This is the turning shoulder of a floor-standing welding robot, 1,200 a year, working in weld dust. Measured from the vertical axis 1 and the floor, it bolts at 267 mm height onto a reducer case (160 mm pilot, 16 M8 on 175 mm) whose motor flange lies at 321 mm (110 mm spigot, four M8 on 145 mm); horizontal axis 2 is 195 mm out and 445 mm up, with an identical reducer seated 42 mm right of the middle plane and its motor flange 12 mm left of it. Both motors are 130 mm square and 189 mm long and must come out on site, peak torques are 1,250 and 1,500 N m, travel ends 3° beyond ±165° at base buffers 212 mm from axis 1, and 3° beyond 70° back and 100° forward at a 50 mm wide block on the arm, 128 mm from axis 2 and 15° ahead, while cable plugs 35.5 mm across pass through and an M12 eye lifts the robot. At zero, a 4 mm pin passes from this part into the base, 205 mm behind axis 1 and 6 mm right of the middle plane, and another into the arm, straight below axis 2 and 86 mm right of that plane.

Two axes at right angles, two motors and a cable route in one body call for a cored casting. Ductile iron suits it: the mass sits close to axis 1, and the metal takes stop blows without cracking.

Each motor sits in an open well, so it draws straight out. Between motor and reducer is an 18 mm wall. The motor's M8 threads are 10 mm deep and drilled to about 14, so they stay blind and grease cannot leak past the screws.

The hollow's walls are about 8 mm, with ribs under the rim. Round the reducers the iron is thicker, 21 mm at axis 1 and up to 40 mm in the ball, so the foundry must feed the casting there. A lug at 212 mm radius has a 20 mm bore for a renewable stop pin. Two tapered horns on the ball round axis 2 carry M6 buffers that meet the arm's block. The cable exit is 42 mm wide, so the plugs pass.

The lifting thread sits in a boss on top of the ball. Reamed 4 mm holes beside both axes take a zero-setting pin.

The model, in CadQuery:

```python
"""Turret."""

import math
import cadquery as cq


class Sizes:
    """Named sizes of one thing."""

    def __init__(self, **sizes):
        for name, size in sizes.items():
            setattr(self, name, size)


def place(origin, x_dir, normal):
    return cq.Location(cq.Plane(origin, x_dir, normal))


def top(x, y, z):
    return place((x, y, z), (1, 0, 0), (0, 0, 1))


def under(x, y, z):
    return place((x, y, z), (1, 0, 0), (0, 0, -1))


def left(x, y, z):
    return place((x, y, z), (1, 0, 0), (0, 1, 0))


def right(x, y, z):
    return place((x, y, z), (1, 0, 0), (0, -1, 0))


def offset(at, height):
    return at * cq.Location((0, 0, height))


def back_of(at, height=0):
    """The face at that height above the plane, looking the other way."""
    return offset(at, height) * cq.Location((0, 0, 0), (1, 0, 0), 180)


def ring(at, pcd, count, start=0):
    """The mouths of a circle of holes."""
    return [at * cq.Location((0, 0, 0), (0, 0, 1), start + 360 * k / count) * cq.Location((pcd / 2, 0, 0)) for k in range(count)]


def polar(radius, angle):
    return radius * math.cos(math.radians(angle)), radius * math.sin(math.radians(angle))


SHOULDER_OUT, SHOULDER_UP = 195, 445  # axis 2 from axis 1 and from the floor
SHOULDER_RANGE = (-70, 100)
OVERRUN = 3  # the arm meets its buffers so far beyond this range
STOCK = 3  # left on the machined faces of sand castings
LEAD = 0.5  # lead-in chamfer of bores and spigots
PITCH = {3: 0.5, 4: 0.7, 5: 0.8, 6: 1, 8: 1.25, 10: 1.5, 12: 1.75, 16: 2}
SLIP = 0.01
ZERO_PIN = 4
BIG_MOTOR = Sizes(flange=130, corner=24, foot=12, spigot=(110, 5), pcd=145, screw=8, body=112, across=128, cap=(90, 154), length=189, shaft=(22, 55), key=(6, 32),
                  rotor=56, stack=(30, 105), plugs=(87, 175), seal=118, seat=25)
BIG_RV = Sizes(carrier=140, length=70, case=160, flange=(190, 16), seat=36, pcd=175, count=16, screw=8, out_pcd=112, out_count=12, out_start=15, out_screw=10,
               motor=90, hub=40, ratio=121, drain=28, drain_way=14, dowel=(8, 16))
MOTOR_THREAD = 10  # blind, so that no grease gets past the O-rings of both motors
RV_PILOT = 20
DRUM_HIGH = 236
RV1 = top(0, 0, 231)
STOP_RADIUS = 212
STOP_RIB = (28, DRUM_HIGH - 6)
BUFFER = Sizes(d=20, high=24, stud=6, deep=10)
PLUG = Sizes(m=8, pitch=1, long=8)  # DIN 906 grease plugs
TURRET_WALL = 8
RIM, RIM_LOW, RIM_HIGH, RIM_CONE = 374, 238, 270, (158, 292)
RV2 = left(SHOULDER_OUT, -78, SHOULDER_UP)
RV1_SEAT, RV2_SEAT = back_of(RV1, BIG_RV.seat), back_of(RV2, BIG_RV.seat)
MOTOR1, MOTOR2 = offset(RV1, BIG_RV.motor), offset(RV2, BIG_RV.motor)
WELL, WELL_FLOOR, WELL_MOUTH, HUB = 180, 172, (194, 400), 204  # the motors' wells; that of motor 1 flares to a diameter and height; the metal round the reducers
BALL = [(104, -72), (116, -42), (120, -16), (121, 0), (117, 22), (108, 43), (94, 62)]  # radius, y
BALL_SKIRT = 193
NECK = [(284, -162, 162, -160, 160, 2, 0), (310, -150, 180, -144, 146, 2, 0), (340, -132, 222, -120, 128, 2, 0), (372, -108, 258, -102, 112, 2.1, 0),
        (410, -70, 270, -88, 96, 2.2, 0), (450, -18, 270, -76, 82, 2.3, 0), (490, 34, 262, -62, 64, 2.3, 0), (525, 88, 250, -45, 40, 2.2, 0),
        (548, 135, 235, -25, 15, 2, 0)]
LUG, LUG_TURN, LUG_HIGH = (230, 84), 190, (240, 294)  # reach and width; direction; from, to
STOP_LUG = (230, 56, 242, 276)  # reach, wide, from, to
STOP_PIN, STOP_PIN_AT = Sizes(shank=20, long=31, root=22, tip=17, out=29), under(STOP_RADIUS, 0, 244)  # in a crash it bends, and is driven out and renewed
RIBS, RIB_LOW, CLAMP_RIB = (45, 135, 315), 268, -155
LOOP_CLAMP = place((*polar(140, CLAMP_RIB), RIB_LOW), (*polar(1, CLAMP_RIB), 0), (0, 0, -1))
EYE, EYE_BOSS, EYE_THREAD = top(SHOULDER_OUT, -4, 569), 32, 23  # for a DIN 580 M12 lifting eye, with its 30 collar and 20.5 shank
RIM_BOSSES, RIM_EYE = [left(-35, 189, 254), right(32, -189, 254)], left(28, 191, 256)  # for cable clips
RIM_CLAMP, CLAMP_PAD = place((0, -234, 270), (0, 0, 1), (0, -1, 0)), (60, 40)
SADDLE = Sizes(bore=26, span=44, long=56, wide=14, thick=3, screw=5)
CASE1_HOLES, CASE2_HOLES = (ring(seat, BIG_RV.pcd, BIG_RV.count, 11.25) for seat in (RV1_SEAT, RV2_SEAT))
MOTOR1_HOLES, MOTOR2_HOLES = (ring(seat, BIG_MOTOR.pcd, 4, 45) for seat in (MOTOR1, MOTOR2))
GREASE1, GREASE2 = ring(offset(MOTOR1, STOCK), 142, 4, 90), ring(offset(MOTOR2, STOCK), 142, 4)  # inlets and vents; they take the fixture's studs first
STOP2_RADIUS, ARM_STOP = 128, (15, 50, 26, -84)  # the block on the upper arm: angle from the arm; wide, high; y of its face
SHOULDER_BUFFERS = [cq.Location((SHOULDER_OUT, 0, SHOULDER_UP)) * cq.Location((0, 0, 0), (0, 1, 0), ARM_STOP[0] + limit + s * OVERRUN)
                    * place((s * (ARM_STOP[1] / 2 + 1 + BUFFER.high), -98, STOP2_RADIUS - 2), (0, 0, 1), (-s, 0, 0))
                    for s, limit in zip((-1, 1), SHOULDER_RANGE)]
HORN = [(-111, 13, 20), (-84, 13, 24), (-30, -26, 34)]  # y; how far it reaches out past the buffer's middle, and how thick it is there
HORN_ROOT = (-46, 46)  # its inner edge, and its thickness there
WAIST_ZERO_AT = (-205, -6)  # from above, through the turret's lug into the base's rib
WAIST_ZERO = Sizes(way=top(*WAIST_ZERO_AT, LUG_HIGH[1]), turret=under(*WAIST_ZERO_AT, LUG_HIGH[0]), guide=20, base=top(WAIST_ZERO_AT[1], -WAIST_ZERO_AT[0], STOP_RIB[1]))
SHOULDER_LUG = right(SHOULDER_OUT, -96, SHOULDER_UP - 108), (18, 28)  # under the ball; the pin goes up through it into the arm's boss
SHOULDER_ZERO = Sizes(turret=under(SHOULDER_OUT, -86, SHOULDER_UP - 122), guide=20, arm=under(0, -86, -95.5))
WELL_WAYS = [(place((*polar(WELL / 2, -68), 345), (0, 0, 1), (*polar(1, -68), 0)), 34, 18), (under(SHOULDER_OUT - 45, 40, 368), 34, 34)]  # for the leads of motors 1 and 2: mouth, diameter, reach
HARNESS_EXIT = place((-72, -135, 296), (-0.2, 0.5, 0.9), (0.3, -0.78, 0.5))
TRUNK_WAY = 42  # in turret, upper arm and elbow; a trunk's plug, 35.5 across its corners, passes beside the other trunk


def section(x, y0, y1, z0, z1, n, mid, slope):
    """The outline across x: y0 to y1 wide at height mid, z0 to z1 high; n is 2 for an ellipse and more for a fuller one. Both halves lean in by the draft."""
    y, half, edges = (y0 + y1) / 2, (y1 - y0) / 2, []
    for high, power in zip((z1 - mid, z0 - mid), n):
        lean = min(slope * abs(high), 0.6 * half)
        turns = [k * math.pi / 400 for k in range(401)]
        rise = [abs(math.sin(t)) ** (2 / power) if 0 < k < 400 else 0 for k, t in enumerate(turns)]
        fine = [cq.Vector(x, y + (half - lean * r) * math.copysign(abs(math.cos(t)) ** (2 / power), math.cos(t)), mid + high * r) for t, r in zip(turns, rise)]
        run = [0]
        for a, b in zip(fine, fine[1:]):
            run.append(run[-1] + (b - a).Length)
        marks = [(max(i for i, r in enumerate(run) if r <= s), s) for s in (run[-1] * k / 12 for k in range(1, 12))]
        points = [fine[0], *(fine[i] + (fine[i + 1] - fine[i]) * ((s - run[i]) / (run[i + 1] - run[i])) for i, s in marks), fine[-1]]
        ways = [cq.Vector(0, -lean, way * high).normalized() * (run[-1] / 12) for way in (1, -1)]
        edges.append(cq.Edge.makeSpline(points, tangents=ways, parameters=[float(k) for k in range(13)], scale=False))
    return cq.Wire.assembleEdges(edges)


def even(rows, count):
    """Rows at even steps, on curves that pass through the given ones and never overshoot them."""
    flat = [(*r[:5], *(r[5] if isinstance(r[5], tuple) else (r[5], r[5])), r[6]) for r in rows]
    steps = [math.hypot(b[0] - a[0], max(abs(v - u) for u, v in zip(a[1:5], b[1:5]))) for a, b in zip(flat, flat[1:])]
    rates = [[(v - u) / h for u, v in zip(a, b)] for a, b, h in zip(flat, flat[1:], steps)]
    slopes = [rates[0], *([2 * p * q / (p + q) if p * q > 0 else 0 for p, q in zip(a, b)] for a, b in zip(rates, rates[1:])), rates[-1]]
    out = []
    for i in range(count):
        s, k = i * sum(steps) / (count - 1), 0
        while k < len(steps) - 1 and s > steps[k]:
            s, k = s - steps[k], k + 1
        t, h = s / steps[k], steps[k]
        r = [(1 + 2 * t) * (1 - t) ** 2 * a + t * (1 - t) ** 2 * h * p + t * t * (3 - 2 * t) * b + t * t * (t - 1) * h * q
             for a, b, p, q in zip(flat[k], flat[k + 1], slopes[k], slopes[k + 1])]
        out.append((*r[:5], (r[5], r[6]), r[7]))
    return out


def body(rows, at, wall=0, count=14, draft=2):
    """A smooth solid through rows (x, y0, y1, z0, z1, n, mid) in the plane's coordinates; with a wall, the room inside it."""
    if wall:
        near = [(rows[max(k - 1, 0)], rows[min(k + 1, len(rows) - 1)]) for k in range(len(rows))]
        rows = [(r[0], *(r[i] + wall * math.hypot(1, (b[i] - a[i]) / (b[0] - a[0])) * (1 if i % 2 else -1) for i in range(1, 5)), *r[5:])
                for r, (a, b) in zip(rows, near)]
    rows = even(rows, count)
    near = [(rows[max(k - 1, 0)], rows[min(k + 1, count - 1)]) for k in range(count)]
    steep = [min(math.hypot(1, max(abs(b[1] - a[1]), abs(b[2] - a[2])) / (b[0] - a[0])), 4) for a, b in near]
    return cq.Solid.makeLoft([section(*r, math.tan(math.radians(draft)) * s).moved(at) for r, s in zip(rows, steep)])


UPRIGHT = place((0, 0, 0), (0, 0, 1), (0, 1, 0))  # rows that rise along z, parted at y = 0


def outline(points):
    """A sketch with corners (u, v), or (u, v, radius) where they are rounded."""
    shape = cq.Sketch().polygon([p[:2] for p in [*points, points[0]]])
    for u, v, radius in (p for p in points if len(p) > 2):
        shape = shape.vertices(cq.selectors.NearestToPointSelector((u, v, 0))).fillet(radius).reset()
    return shape


def turned(points, at=cq.Location()):
    """The outline (radius, height) revolved about the plane's normal."""
    return cq.Workplane("XZ").placeSketch(outline(points)).revolve(360, (0, 0, 0), (0, 1, 0)).val().moved(at)


def pad(at, wide, high, radius, depth, draft=2):
    """A boss with round corners whose top lies in the plane, widening downward by its draft."""
    grow = depth * math.tan(math.radians(draft))
    radius = min(radius, wide / 2 - 0.5, high / 2 - 0.5)
    upper = cq.Sketch().rect(wide, high).vertices().fillet(radius).reset()
    lower = cq.Sketch().rect(wide + 2 * grow, high + 2 * grow).vertices().fillet(radius + grow).reset()
    return cq.Workplane("XY").placeSketch(upper, lower.moved(cq.Location((0, 0, -depth)))).loft().val().moved(at)


def boss(at, d, depth, draft=2, edge=1.5):
    """A round boss whose top lies in the plane."""
    return turned([(0, 0), (d / 2, 0, edge), (d / 2 + depth * math.tan(math.radians(draft)), -depth), (0, -depth)], at)


def rod(at, d, low, high):
    """A cylinder on the plane's normal."""
    return cq.Solid.makeCylinder(d / 2, high - low, cq.Vector(0, 0, low)).moved(at)


def bore(at, d, depth, above=STOCK + 1):
    """What a machined bore with a lead-in takes away below the plane."""
    return turned([(0, above), (d / 2 + LEAD, above), (d / 2 + LEAD, 0), (d / 2, -LEAD), (d / 2, -depth), (0, -depth)], at)


def skim(at, d, above=STOCK + 2):
    """What facing down to the plane takes away."""
    return rod(at, d, 0, above)


def drilled(holes, d, depth, above=0):
    return [rod(hole, d, -depth, above) for hole in holes]


def tapped(holes, m, depth):
    """Blind threads, drilled three pitches deeper."""
    core, floor = (m - PITCH[m]) / 2, -depth - 3 * PITCH[m]
    shape = turned([(0, 1), (m / 2, 1), (m / 2, -depth), (core, -depth), (core, floor), (0, floor)])
    return [shape.moved(hole) for hole in holes]


def pointed(hole, d, depth):
    """A hole that runs out on a slant, with the drill's point."""
    return turned([(0, 1), (d / 2, 1), (d / 2, -depth), (0, -depth - 0.3 * d)], hole)


def zero_hole(mouth, depth):
    return rod(mouth, ZERO_PIN + SLIP, -depth, 2)


def horn(face, rows):
    """A lug behind a face whose x points outward; rows are y, and the corners (outward, behind the face) there."""
    wires = []
    for y, corners in rows:
        points = [(face * cq.Location((u, 0, -v))).toTuple()[0] for u, v in corners]
        wires.append(cq.Wire.makePolygon([cq.Vector(p[0], y, p[2]) for p in points], close=True))
    return cq.Solid.makeLoft(wires, True)


def cut(part, *tools):
    """Takes solids, or lists of them, from the part."""
    shapes = [shape for tool in tools for shape in (tool if isinstance(tool, list) else [tool])]
    return part.cut(*[solid for shape in shapes for solid in shape.Solids()]).clean()


def saddle_holes(at):
    return ring(at, SADDLE.span, 2)


def turret_skin():
    (r0, y0), (r1, y1) = BALL[0], BALL[-1]
    ball = (  # round axis 2
        cq.Workplane(cq.Plane((SHOULDER_OUT, 0, SHOULDER_UP), (0, 0, 1), (1, 0, 0)))
        .spline([(r, -y) for r, y in BALL[:4]])
        .spline([(r, -y) for r, y in BALL[3:]])
        .lineTo(0, -y1)
        .lineTo(0, STOCK - y0)
        .lineTo(r0 - 1, STOCK - y0)
        .close()
        .revolve(360, (0, 0, 0), (0, -1, 0))
        .val()
    )
    skin = body(NECK, UPRIGHT).fuse(ball).clean()
    skin = skin.fuse(turned([(0, RIM_LOW), (RIM / 2, RIM_LOW, 2), (RIM / 2, RIM_HIGH, 8), RIM_CONE, (0, RIM_CONE[1])])).clean()
    (reach, wide, low, high), (root, heel) = STOP_LUG, HORN_ROOT
    skin = skin.fuse(*[horn(face, [(y, [(root, 0), (out, 0), (out, thick), (root, heel)]) for y, out, thick in HORN]) for face in SHOULDER_BUFFERS]).clean()
    lug = place((*polar(LUG[0] - 45, LUG_TURN), LUG_HIGH[1]), (*polar(1, LUG_TURN), 0), (0, 0, 1))
    return skin.fuse(
        pad(lug, 90, LUG[1], 2, LUG_HIGH[1] - LUG_HIGH[0], 0),
        pad(top(reach - 30, 0, high), 60, wide, 12, high - low, 0),
        boss(offset(EYE, STOCK), EYE_BOSS, 14, 8),
        pad(offset(RIM_CLAMP, STOCK), *CLAMP_PAD, 6, 14, 0),
        pad(offset(RIM_CLAMP, -8), 28, 16, 4, 50),
        *[pad(at, 18, 26, 7, 16) for at in RIM_BOSSES],
        boss(RIM_EYE, 26, 16, 2, 3),
        pad(SHOULDER_LUG[0], *SHOULDER_LUG[1], 3, -SHOULDER_LUG[0].toTuple()[0][1]),
    ).clean()


def cycloid_room(rv, motor, well):
    """As cast, from the seat of a reducer's case to the floor of its motor's well: radius, height."""
    pilot, way, end, floor = rv.case / 2 - 2, motor.spigot[0] / 2 - STOCK, rv.length + 2, rv.motor + STOCK
    return [(pilot, rv.seat - STOCK), (pilot, rv.seat + RV_PILOT - 3), (rv.case / 2 + 1, rv.seat + RV_PILOT - 1), (rv.case / 2 + 1, end, 3), (way, end),
            (way, floor), (well / 2, floor, 3)]


def turret_rooms():
    """The hollow with both reducers' seats and both wells; and the ways between them."""
    inner, seat, flare = RIM / 2 - TURRET_WALL - 1, BIG_RV.seat - STOCK, WELL_MOUTH[1] - RV1.toTuple()[0][2]
    room = body(NECK[:6], UPRIGHT, TURRET_WALL, 10)
    room = room.fuse(turned([(0, RIM_LOW - 25), (inner, RIM_LOW - 25), (inner, RIM_HIGH - 5, 6), (RIM_CONE[0] - 9, RIM_CONE[1] - 5), (0, RIM_CONE[1] - 5)])).clean()
    room = cut(room, turned([(0, seat), (HUB / 2, seat, 3), (HUB / 2, BIG_RV.motor - 10), (WELL / 2 + TURRET_WALL, BIG_RV.motor + 4), (WELL / 2 + TURRET_WALL, flare - 30),
                             (WELL_MOUTH[0] / 2 + TURRET_WALL - 1, flare), (WELL_MOUTH[0] / 2 + TURRET_WALL - 1, 300), (0, 300)], RV1), rod(RV2, HUB + 4, -60, 260),
               rod(RV2, 2 * (BALL[0][0] + TURRET_WALL + 2), -60, 12))
    for angle, wide in [*[(a, TURRET_WALL) for a in RIBS], (CLAMP_RIB, SADDLE.wide)]:
        rib = cq.Workplane("XY", origin=(RIM / 2 - 50, 0, RIB_LOW)).box(100, wide, 34, centered=(True, True, False))
        room = cut(room, rib.rotate((0, 0, 0), (0, 0, 1), angle).val())
    through = cycloid_room(BIG_RV, BIG_MOTOR, WELL)
    first = turned([(0, 10), (through[0][0], 10), *through[1:-1], (WELL_FLOOR / 2, through[-1][1], 3), (WELL_FLOOR / 2, flare - 50), (WELL_MOUTH[0] / 2, flare),
                    (WELL_MOUTH[0] / 2, 300), (0, 300)], RV1)
    clear, face, skirt = BALL[0][0] + 1, BALL[0][1] - RV2.toTuple()[0][1] - STOCK + 0.5, BALL_SKIRT / 2 - STOCK  # the neck gives way to the arm's boss
    second = turned([(0, -60), (clear + 2, -60), (clear, face), (skirt, face), (skirt, seat, 3), *through, (WELL / 2 + 3, 240), (0, 240)], RV2)
    ways = [*[rod(at, d, -14, reach) for at, d, reach in WELL_WAYS], rod(HARNESS_EXIT, TRUNK_WAY, -32, 36)]
    return [room, first, second, *ways]


def cycloid_seat(rv, motor, at):
    """What is machined for a reducer's case and its motor."""
    seat, flange = back_of(at, rv.seat), offset(at, rv.motor)
    return [bore(seat, rv.case, RV_PILOT), pad(offset(flange, STOCK + 1), motor.flange + 1, motor.flange + 1, motor.seat, STOCK + 1, 0),
            bore(flange, motor.spigot[0], rv.motor - rv.length)]


def make_turret():
    wall = BIG_RV.motor - BIG_RV.length
    turret = turret_skin()
    for room in turret_rooms():
        turret = cut(turret, room)
    turret = cut(turret, skim(RV1_SEAT, HUB + 4), cycloid_seat(BIG_RV, BIG_MOTOR, RV1), tapped(CASE1_HOLES, 8, 17))
    turret = cut(turret, skim(right(SHOULDER_OUT, BALL[0][1], SHOULDER_UP), 2 * BALL[0][0] + 2, STOCK), skim(RV2_SEAT, BALL_SKIRT, 40),
                 cycloid_seat(BIG_RV, BIG_MOTOR, RV2), tapped(CASE2_HOLES, 8, 17))
    turret = cut(turret, tapped(MOTOR1_HOLES + MOTOR2_HOLES, 8, MOTOR_THREAD), drilled(GREASE1 + GREASE2, PLUG.m, wall + STOCK),
                 tapped(saddle_holes(LOOP_CLAMP), SADDLE.screw, 11),
                 skim(EYE, EYE_BOSS + 8), tapped([EYE], 12, EYE_THREAD), skim(RIM_CLAMP, 80), drilled(saddle_holes(RIM_CLAMP), SADDLE.screw, 12),
                 tapped(rim_holes(), 4, 6), tapped([RIM_EYE], 5, 7))
    turret = cut(turret, skim(STOP_PIN_AT, STOP_PIN.root + 2), rod(STOP_PIN_AT, STOP_PIN.shank, -STOP_PIN.long - 2, 0),
                 tapped(SHOULDER_BUFFERS, BUFFER.stud, BUFFER.deep + 2))
    return cut(turret, pointed(WAIST_ZERO.way, 2 * ZERO_PIN, waist_way_deep()), zero_hole(WAIST_ZERO.turret, WAIST_ZERO.guide + 3),
               zero_hole(SHOULDER_ZERO.turret, SHOULDER_ZERO.guide))


def waist_way_deep():
    return LUG_HIGH[1] - LUG_HIGH[0] - WAIST_ZERO.guide - 2


def rim_holes():
    return [hole for at in RIM_BOSSES for hole in ring(at, 12, 2, 90)]


result = cq.Workplane(obj=make_turret())
```
